A service window over the turning coupling of an electric actuator needs a lid that keeps fingers and dirt out and comes off with one screw. The lid lies on the flat floor of a slot 19 mm wide: from the flange face that closes the slot's front end, the slot runs 81 mm back to corners of 6.5 mm radius, the window is 12 mm wide from 14 to 76 mm, and an M3 screw stands on the centre line at 5 mm, with a small clamp plate on top. No load acts on it beyond a knock in an indoor workshop, and 400 are needed a year.

A flat strip does this job, so it is laser-cut from 1 mm stainless steel 304, which needs no coating and no bending.

It measures 18 x 80 mm with 6 mm corners, which leaves 0.5 mm to the slot on every side, so it drops in and lifts out by hand. It overlaps the window by 3 mm along each side and by 4.5 mm at the rear.

The one hole is 3.4 mm, for the M3 screw, 4.5 mm from the front edge. The slot's walls keep the strip from swinging round that screw.

Only the front end is held down. The lid therefore guards the coupling and sheds dirt, but it does not seal against liquid.

The part in build123d (millimetres):

```python
"""Access cover A. The screw hole's centre is the origin, 5 mm behind the flange face; y points to the rear, and the underside lies on z = 0."""

from build123d import *

COVER_SLOT_W = 19
COVER_SLOT_L = 81
COVER_SLOT_R = 6.5
COVER_T = 1
COVER_PLAY = 0.5
COVER_SCREW = 3
COVER_SCREW_AT = 5
CAP = {3: (0.5, 2.5, 3.4, 5.5, 6.5, 2.5), 4: (0.7, 3.3, 4.5, 7, 7.6, 3), 5: (0.8, 4.2, 5.5, 8.5, 9.2, 4), 6: (1, 5, 6.6, 10, 10.8, 5),
       8: (1.25, 6.8, 9, 13, 14, 6), 10: (1.5, 8.5, 11, 16, 17.5, 8), 12: (1.75, 10.2, 13.5, 18, 19.5, 10)}


def cover_outline():
    """Width, length, corner radius, and the middle's distance from the screw."""
    return COVER_SLOT_W - 2 * COVER_PLAY, COVER_SLOT_L - 2 * COVER_PLAY, COVER_SLOT_R - COVER_PLAY, COVER_SLOT_L / 2 - COVER_SCREW_AT


outline = cover_outline()
thickness = COVER_T

width, length, radius, middle = outline
with BuildPart() as flat:
    with BuildSketch():
        with Locations((0, middle)):
            RectangleRounded(width, length, radius)
        Circle(CAP[COVER_SCREW][2] / 2, mode=Mode.SUBTRACT)
    extrude(amount=thickness)

result = flat.part
```
